This part closes the rear of a servo motor's housing, carries the shaft's rear bearing and holds the encoder still; 4,000 a year, IP54. With the housing's rear face as datum and distances measured forward into its 61 mm bore, the 12 x 28 x 8 bearing lies from 36 to 44 mm, carries 152 N across and must slide against a 40 N wave spring that needs 1.4 mm behind it. The 36 mm encoder's three spring arms reach 25.8 mm from the axis and are screwed down 31 mm in, on a 46 mm circle at 30°, 150° and 270°; its 3 mm lead returns forward 23 mm above the axis, and is threaded through with a plug of 11.9 x 3.9 mm on its end. M3 threads in the housing stand at (±19.4, −28.7) and (±14, 34) for this part, and at (±29.6, −18.3) and (±25.5, 31.5) for a cover that seals behind it and enters it with a pilot 54.6 mm across and 2 mm long.

The encoder lies behind the bearing but still inside the housing, so the natural shape is a pot: a 3 mm plate on the housing's face, a deep cup for the encoder, and a hub on the cup's floor that points forward to the bearing. A flat plate would put the encoder outside and lengthen the motor.

A380 die-casting gives the cup, the arm bosses and the lead's slot in one shot. The load is small; what matters is that the bearing lies true to the housing. So spigot and bearing seat are turned in one clamping, with the casting held by a ring on its back that is faced off afterwards.

The spigot is 60.97 mm, 0.03 mm under the bore. The seat is 28.02 mm, so the outer ring can slide. An O-ring groove 1.15 mm deep squeezes a 1.5 mm cord by almost a quarter. Countersunk screws leave the back flat for the cover, whose own screws pass through.

The model, in FreeCAD:

```python
"""Rear shield. z runs backward along the shaft's axis from the motor's front face, so the housing's rear face, the brief's datum, is at z = 216; y is up."""

import math
import FreeCAD as App
import Part
from FreeCAD import Vector

DRAFT, CORE_DRAFT = 1, 2
STOCK = 0.5  # on cast faces that are machined
CLEARANCE_HOLE = {3: 3.4, 4: 4.5}
SPIGOT_PLAY = 0.03
LEAD_IN = 0.5
GROOVE_W = 2.0
GROOVE_DEEP = 1.15
BARREL_R, FLANK_ANGLE = 36, 9
NOTCH_X, NOTCH_Y, NOTCH_R = 24, 24, 3
SADDLE_HALF, SADDLE_Y = 32.5, 40
FLANGE = 70
REAR_BEARING, REAR_BEARING_Z, REAR_SHOULDER_D = (12, 28, 8, 17.1), 172, 22
WAVE_HIGH = 1.4
HOUSING_END = 216
REAR_BORE = 61
REBATE_X = 30.5
REBATE_Y = 37
SHIELD_T = 3
REAR_INSET = 0.3
REAR_GROOVE_Z = 210
SHIELD_END = HOUSING_END + SHIELD_T
HUB_Z, HUB_D, POT_FLOOR, POT_MOUTH_D, POT_MOUTH_L, CHUCK_RING = 171, 36, 185, 55, 3, 5
WAVE_SEAT = REAR_BEARING_Z + REAR_BEARING[2] + WAVE_HIGH
SHIELD_SCREWS = [(side * x, y) for x, y in ((19.4, -28.7), (14, 34)) for side in (-1, 1)]
COVER_SCREWS = [(side * x, y) for x, y in ((29.6, -18.3), (25.5, 31.5)) for side in (-1, 1)]
COUNTERSINK_D = 6.8
ARM_R = 23
ARM_ANGLE = 30
ARM_BOSS_Z = 177
ENCODER_LEAD_Y, ENCODER_SLOT = 23, (15, 5)
BOSS_D = 7
sin, cos, tan = (lambda a, f=f: f(math.radians(a)) for f in (math.sin, math.cos, math.tan))


def polar(r, angle):
    return r * cos(angle), r * sin(angle)


ARM_SCREWS = [polar(ARM_R, ARM_ANGLE + 120 * k) for k in range(3)]


def corners(points):
    """Each corner of a closed outline with its radius and the directions into and out of it."""
    places = [Vector(p[0], p[1], 0) for p in points]
    for k, place in enumerate(places):
        before = (place - places[k - 1]).normalize()
        after = (places[(k + 1) % len(places)] - place).normalize()
        yield place, (points[k][2] if len(points[k]) > 2 else 0), before, after


def outline(points, z):
    """A flat polygon; a third number rounds its corner."""
    arcs = []
    for place, radius, before, after in corners(points):
        place = place + Vector(0, 0, z)
        half = before.getAngle(after) / 2
        reach = radius * math.tan(half)
        middle = place + (after - before).normalize() * (radius / math.cos(half) - radius)
        arcs.append((radius, place - before * reach, middle, place + after * reach))
    edges = []
    for k, (radius, start, middle, end) in enumerate(arcs):
        if radius:
            edges.append(Part.Arc(start, middle, end).toShape())
        edges.append(Part.LineSegment(end, arcs[(k + 1) % len(arcs)][1]).toShape())
    return Part.Wire(edges)


def shrink(points, distance):
    """A counterclockwise outline moved inward, with its radii."""
    moved = []
    for place, radius, before, after in corners(points):
        turn = before.cross(after).z
        p = place + (after - before) * (distance / turn)
        moved.append((p.x, p.y, radius - math.copysign(distance, turn) if radius else 0))
    return moved


def turned(points):
    """Half a section (radius, z), revolved."""
    places = [Vector(r, 0, z) for r, z in points]
    face = Part.Face(Part.makePolygon(places + places[:1]))
    return face.revolve(Vector(0, 0, 0), Vector(0, 0, 1), 360)


def drill(places, diameter, z, depth):
    """Holes from the level z: backward for a positive depth."""
    return [Part.makeCylinder(diameter / 2, abs(depth), Vector(x, y, min(z, z + depth))) for x, y in places]


def cones(places, d0, z0, z1, draft):
    """Cast or moulded bosses and pins: d0 across at z0, and narrower by the draft toward z1."""
    d1 = d0 - 2 * abs(z1 - z0) * tan(draft)
    low, high = (d0, d1) if z1 > z0 else (d1, d0)
    return [Part.makeCone(low / 2, high / 2, abs(z1 - z0), Vector(x, y, min(z0, z1))) for x, y in places]


def slot(half, r, z):
    """Outline of a slot along x, with its ends' centres at half either way."""
    a, b, c, d = Vector(-half, -r, z), Vector(half, -r, z), Vector(half, r, z), Vector(-half, r, z)
    return Part.Wire([
        Part.LineSegment(a, b).toShape(),
        Part.Arc(b, Vector(half + r, 0, z), c).toShape(),
        Part.LineSegment(c, d).toShape(),
        Part.Arc(d, Vector(-half - r, 0, z), a).toShape(),
    ])


def drafted_slot(half, width, z0, z1, draft):
    """width across at z0, and narrower by the draft toward z1."""
    r = width / 2
    return Part.makeLoft([slot(half, r, z0), slot(half, r - abs(z1 - z0) * tan(draft), z1)], True, True)


def flank(y, inset=0):
    """Half the motor's width at the height y above its axis."""
    return (BARREL_R - inset - abs(y) * sin(FLANK_ANGLE)) / cos(FLANK_ANGLE)


FLANK_TOP, FLAT_HALF = ((BARREL_R - half * cos(FLANK_ANGLE)) / sin(FLANK_ANGLE) for half in (SADDLE_HALF, FLANGE / 2))


def motor_section(below, above, inset=0):
    """The motor's outline through the corners of its right half, below and above the bulge."""
    right = below + [(flank(0, inset), 0, BARREL_R - inset)] + above
    return right + [(-p[0], *p[1:]) for p in right[::-1]]


def underside(inset=0):
    """Corners of the lower right quarter: a flat to lie on, a flank, and the notch."""
    x, y = NOTCH_X - inset, NOTCH_Y - inset
    return [(FLAT_HALF, inset - FLANGE / 2), (x, -flank(x, inset), 1.2), (x, -y, NOTCH_R), (flank(y, inset), -y, 1.2)]


def ring_groove(r0, r1, z, width):
    return turned([(r0, z), (r1, z), (r1, z + width), (r0, z + width)])


def rear_section():
    i = REAR_INSET
    above = [(SADDLE_HALF - i, FLANK_TOP), (SADDLE_HALF - i, REBATE_Y - 3), (REBATE_X - i, REBATE_Y - i), (REBATE_X - i, SADDLE_Y - i, 1)]
    return motor_section(underside(i), above, i)


def shield_casting():
    """With a ring behind it, by which the lathe holds it"""
    seat_r, mouth_r, end = REAR_BEARING[1] / 2, POT_MOUTH_D / 2 - 0.3, SHIELD_END + STOCK + CHUCK_RING
    points, thick = rear_section(), SHIELD_T + 2 * STOCK
    plate = Part.makeLoft([
        outline(points, HOUSING_END - STOCK),
        outline(shrink(points, thick * tan(DRAFT)), HOUSING_END - STOCK + thick),
    ], True, True)
    bodies = cones([(0, 0)], REAR_BORE + 1.8, HOUSING_END - STOCK, WAVE_SEAT, DRAFT)
    bodies += cones([(0, 0)], REAR_BORE + 1, SHIELD_END + STOCK, end, DRAFT)
    bodies += cones([(0, 0)], HUB_D + 1, WAVE_SEAT, HUB_Z - STOCK, CORE_DRAFT)
    # bosses for the torque arm, run into the hub as ribs
    boss = drafted_slot(3, BOSS_D, WAVE_SEAT, ARM_BOSS_Z, CORE_DRAFT).translated(Vector(ARM_R - 3, 0, 0))
    bodies += [boss.rotated(Vector(0, 0, 0), Vector(0, 0, 1), ARM_ANGLE + 120 * k) for k in range(3)]
    casting = plate.multiFuse(bodies).removeSplitter()

    hollows = cones([(0, 0)], 2 * mouth_r + 0.2, end, POT_FLOOR, 1.3)
    hollows += cones([(0, 0)], 2 * seat_r - 0.6, HUB_Z - STOCK, WAVE_SEAT - STOCK, CORE_DRAFT)
    hollows += cones([(0, 0)], REAR_SHOULDER_D, POT_FLOOR, WAVE_SEAT - STOCK, 3)
    # the encoder's lead passes here
    length, width = ENCODER_SLOT
    hollows.append(drafted_slot((length - width) / 2, width, WAVE_SEAT, POT_FLOOR, -3).translated(Vector(0, ENCODER_LEAD_Y, 0)))
    for hollow in hollows:
        casting = casting.cut(hollow)
    return casting


def shield_front():
    """Turned in one clamping: the spigot with its face, and the bearing's seat."""
    r, seat_r = (REAR_BORE - SPIGOT_PLAY) / 2, REAR_BEARING[1] / 2 + 0.01
    outside = [(FLANGE * 0.75, HOUSING_END), (r, HOUSING_END), (r, WAVE_SEAT + LEAD_IN), (r - LEAD_IN, WAVE_SEAT)]
    inside = [(seat_r + LEAD_IN, HUB_Z), (seat_r, HUB_Z + LEAD_IN), (seat_r, WAVE_SEAT), (REAR_SHOULDER_D / 2 - 1, WAVE_SEAT)]
    return outside, inside


def shield_mouth():
    r = POT_MOUTH_D / 2
    return [(r + 0.3, SHIELD_END), (r, SHIELD_END - 0.3), (r, SHIELD_END - POT_MOUTH_L), (r - 1, SHIELD_END - POT_MOUTH_L - 1)]


outside, inside = shield_front()
shield = shield_casting()
shield = shield.cut(turned([*outside, (outside[-1][0], HUB_Z), *inside, (inside[-1][0], HUB_Z - 2), (outside[0][0], HUB_Z - 2)]))
shield = shield.cut(turned([(outside[0][0], SHIELD_END), *shield_mouth(), (HUB_D / 2, SHIELD_END), (HUB_D / 2, SHIELD_END + 10), (outside[0][0], SHIELD_END + 10)]))
shield = shield.cut(ring_groove(REAR_BORE / 2 - GROOVE_DEEP, REAR_BORE / 2, REAR_GROOVE_Z, GROOVE_W))
holes = drill(SHIELD_SCREWS + COVER_SCREWS, CLEARANCE_HOLE[3], HOUSING_END, SHIELD_T)
holes += cones(SHIELD_SCREWS, COUNTERSINK_D, SHIELD_END, SHIELD_END - 2, 45)
holes += drill(ARM_SCREWS, 3, POT_FLOOR, ARM_BOSS_Z - POT_FLOOR)
for hole in holes:
    shield = shield.cut(hole)

result = shield.removeSplitter()
Part.show(result)
```
